Behind the board of a folding book stand, a pair of these arms props it up. Each turns on a 5 mm spring pin, which must grip enough to keep the frame where it is put. From the pin's centre, two crossbars with 8 mm square tabs join the pair at 41 and 97 mm. The outer bar hooks into the stand's foot and sends up to 30 N back along the two arms together. Opened too far, the frame lands on its inner bar, while a hand may push the outer one with 100 N. Folded, the arm lies along the board, whose surface is 10.5 mm from the pin's centre and whose top edge is 115 mm away. Indoor use; 4,000 a year.

Forcing the frame past its stop loads the arm far more than the book does. Each arm takes 50 N at 97 mm and bends over the inner bar's slot, where 50 × 60 = 3,000 Nmm on a slotted 20 × 8 mm section (497 mm³) gives 6 MPa. Birch plywood of 8 mm bears that easily, and a laser cuts outline and square slots together.

The arm is a plain link, 20 mm wide with round ends, so it clears the board by 0.5 mm when folded. It reaches 112 mm from the pin, 3 mm inside the board's top edge. Its end radius is centred 5 mm beyond the outer bar, which leaves 5.9 mm of wood at the slot's corners; centred on the bar it would leave 4.2 mm.

The slots are 8.15 mm, with 0.15 mm for glue. The eye is drilled to 5.0 mm, the spring pin's nominal size.

CAD program (CadQuery, mm):

```python
"""Prop arm."""

import cadquery as cq

PLY = 8  # set to each batch as measured: the slots follow it
ARM_W = 20
TAB_W = 8
FIT = 0.15  # play of the glued tabs
PIN_D = 5
PROP_L = 102
STIFFENER_AT, CATCH_AT = 41, 97
length = PROP_L
bars = (STIFFENER_AT, CATCH_AT)

link = (
    cq.Workplane("XY")
    .pushPoints([(length / 2, 0)])
    .slot2D(length + ARM_W, ARM_W)
    .pushPoints([(at, 0) for at in bars])
    .rect(PLY + FIT, TAB_W + FIT)
    .pushPoints([(0, 0)])
    .circle(PIN_D / 2)
    .extrude(PLY / 2, both=True)
)

result = link
```
